Each folding arm of our quadcopter must click into its open and folded positions, and a small spring does that. Take the hinge axis and the lower rim of the arm's drum as datum.

The drum has a radius of 5.4 mm and two notches, 0.4 mm deep (open) and 0.3 mm (folded), with floors about 0.75 mm wide and flanks 35° from the radius. It has 0.1 mm of play all round on its post. The spring stands in two slots, open toward each other, in pillars whose inner faces are 20 mm apart. The slots are 1.5 mm wide, their back walls lie 8.4 mm from the axis, and they end 11.4 mm to either side of it. Their floors are 2.2 mm above the rim; ribs of the body close them at 8.0 mm. The spring is pushed in from above, past the drum.

Leaving the open notch should take about 0.07 N·m, and the spring must still press at rest, after months in a bag. We need 400,000 a year.

A plastic that springs, slides on the drum and takes little set points to acetal. The leaf is moulded flat, gated at one end so that the melt runs along the spring.

It is 22.6 mm long and 5.6 mm high. A full click bends it about 0.6 mm. Taken as an even strip 1.2 mm thick, that needs roughly 6 N. With the notch's steep flank and friction this gives 6 N × 5.2 mm × 2.3 = 0.07 N·m, to be tested.

The leaf tapers from 1.4 mm at the nose to 0.8 mm at 7 mm from it. The stress is then about 18 MPa at both places, so no single spot takes the bend. A foot at each end bears on the slot's back.

The wedge nose stands 2.35 mm proud, some 0.3 mm more than the open notch needs, and so keeps pressing there. Its upper and lower corners are cut back to let it slide past the drum.

CAD program (CadQuery, mm):

```python
"""Detent leaf. Lies flat as moulded: its wedge of a nose points to +z.

In place, +z points to the hinge axis and +y up; the origin lies 7 mm from that axis and 5 mm above the drum's lower rim.
"""

import math
import cadquery as cq

DRUM_R = 5.4
NOTCH_DEPTHS = (0.4, 0.3)
NOTCH_FLOOR = 0.7
NOTCH_FLANK = 35
LEAF_L = 22.6
LEAF_T = 1.4
LEAF_H = 5.6
LEAF_AT = 7
LEAF_NOSE, LEAF_PRELOAD = 1.9, 0.35  # in the open notch; the drum's play on its post takes up 0.1 of it
LEAF_THIN, LEAF_KNEE, LEAF_FOOT = 0.8, 7, 0.6  # the leaf tapers from its nose to the knees, so that it bends evenly, and stands on a foot at each end


def tan(degrees):
    return math.tan(math.radians(degrees))


def whole(half):
    """Half an outline, given on the +x side from the back round the end to the nose, closed by its mirror image."""
    return [*half, *((-x, y) for x, y in half[::-1])]


nose = LEAF_AT - DRUM_R + NOTCH_DEPTHS[0] + LEAF_PRELOAD
back = [(LEAF_NOSE / 2, -LEAF_T), (LEAF_KNEE, -LEAF_THIN), (LEAF_L / 2 - 2 * LEAF_FOOT, -LEAF_THIN), (LEAF_L / 2 - LEAF_FOOT, -LEAF_T), (LEAF_L / 2, -LEAF_T)]
half = [*back, (LEAF_L / 2, 0), (LEAF_NOSE / 2 + 0.05, 0), (LEAF_NOSE / 2, nose - (LEAF_NOSE - NOTCH_FLOOR) / 2 / tan(NOTCH_FLANK)), (NOTCH_FLOOR / 2, nose)]
leaf = (
    cq.Workplane("XZ")
    .polyline(whole(half))
    .close()
    .extrude(LEAF_H / 2, both=True)
    .faces(">Z")
    .edges("|Y")
    .fillet(0.2)
    .edges("|Y")
    .edges(cq.selectors.BoxSelector((-LEAF_NOSE, -LEAF_H, -0.01), (LEAF_NOSE, LEAF_H, 0.01)))
    .fillet(0.4)
)
lead_ins = [[(s * LEAF_H / 2, nose - 0.7), (s * LEAF_H / 2, nose + 0.1), (s * (LEAF_H / 2 - 0.8), nose + 0.1)] for s in (1, -1)]
for corner in lead_ins:
    leaf = leaf.cut(cq.Workplane("YZ").polyline(corner).close().extrude(LEAF_NOSE, both=True))

result = leaf
```
